An 18 mm cross shaft under a draw-out breaker swings through 70° to rack it in. Near each end the shaft lies in a welded steel rib, laid in through an 18.5 mm slot. The bush is its bearing there, and must stop it from leaving by the slot.

- Seat: a 22 mm hole reamed in the 6 mm rib, broken by the slot.
- Fitting: over the shaft's end, from outside the rib. A lever follows, 23 mm outside the rib's outer face.
- Sideways: a locking claw on the shaft turns 6 mm inside the rib's inner face. The bush must limit the shaft's end float there to about 0.5 mm each way.
- Load: 11 kN forward for an instant in a short circuit, which is 7.5 kN a side and half as much again if uneven.
- Alignment: the shaft carries welded levers and runs in a welded base, so allow about 0.3 mm of play.
- Greased at assembly. 6,000 a year, two per cradle.

This bearing turns slowly and seldom, but takes a heavy blow in a fault. Sintered bronze suits the slow swing on a steel shaft, but is too soft for the blow, as the last sum shows. The bush is therefore of sintered iron-copper-carbon steel, which, greased, also suits so slow and rare a swing. Pressing and sizing give bore, sleeve and flange without cutting, which pays at 6,000 a year.

The sleeve is a closed ring 22.04 mm across, a light press fit in the rib. It is wider than the 18.5 mm slot, so the shaft can't climb out. The 18.3 mm bore leaves the play that a welded shaft needs.

A flange, 25 mm across and 3 mm thick, stops the bush against the rib's outer face. The sleeve runs on 5.5 mm past the inner face and ends 0.5 mm from the claw, so the pair of bushes also holds the shaft sideways.

Over the whole 14.5 mm length, 11 kN / (18 × 14.5 mm²) is 42 MPa. The rib backs only 6 mm of that, where the pressure could reach about 100 MPa. Porous bronze yields at roughly 75 MPa, so a short circuit could crush a bronze bush there. The sintered steel yields above 200 MPa, about twice that pressure; a load test must confirm it.

CAD program (build123d, mm):

```python
"""Cross shaft bush. Pressed into an outer rib, it keeps the shaft in its slot, and locates it by the claw.

Sintered iron-copper-carbon steel, pressed and sized; bronze is too soft for a short circuit's blow.

z runs outward along the shaft from the cradle's middle; the rib lies from 238 to 244.
"""

from contextlib import contextmanager
from build123d import *

TIGHT = 0.04
HALF_W = 278
CROSS_D = 18
CROSS_BUSH_D = 22
CROSS_PLAY = 0.3
RIB_T = 6
OUTER_RIB_X = 241
CLAW_X = 228
CLAW_T = 8
ADD = Mode.ADD
CUT = Mode.SUBTRACT
PLANES = {"x": Plane.YZ, "y": Plane.XZ, "z": Plane.XY}


def discs(d, *centres, mode=ADD):
    with Locations(*centres):
        Circle(d / 2, mode=mode)


@contextmanager
def extruded(axis, start, end, draft=0, mode=ADD, nose=0):
    """Extrudes the sketch drawn inside it along an axis; with draft it narrows toward the end, whose edges the nose radius rounds."""
    with BuildSketch() as profile:
        yield
    normal = -1 if axis == "y" else 1
    solids = extrude(profile.sketch, abs(end - start), dir=(0, 0, 1), taper=draft, mode=Mode.PRIVATE).solids()
    if nose:
        solids = [solid.fillet(nose, solid.edges().group_by(Axis.Z)[-1]) for solid in solids]
    form = Compound(solids)
    add(PLANES[axis].offset(normal * start) * (form if normal * (end - start) > 0 else form.mirror(Plane.XY)), mode=mode)


def bosses(axis, start, end, d, *centres, draft=0, mode=ADD):
    with extruded(axis, start, end, draft, mode):
        discs(d, *centres or [(0, 0)])


def bores(axis, start, end, d, *centres, draft=0):
    bosses(axis, start, end, d, *centres, draft=draft, mode=CUT)


face = OUTER_RIB_X + RIB_T / 2
with BuildPart() as bush:
    bosses("z", CLAW_X + CLAW_T / 2 + 0.5, face, CROSS_BUSH_D + TIGHT)
    bosses("z", face, face + 3, CROSS_BUSH_D + 3)
    bores("z", 0, HALF_W, CROSS_D + CROSS_PLAY)

result = bush.part
```
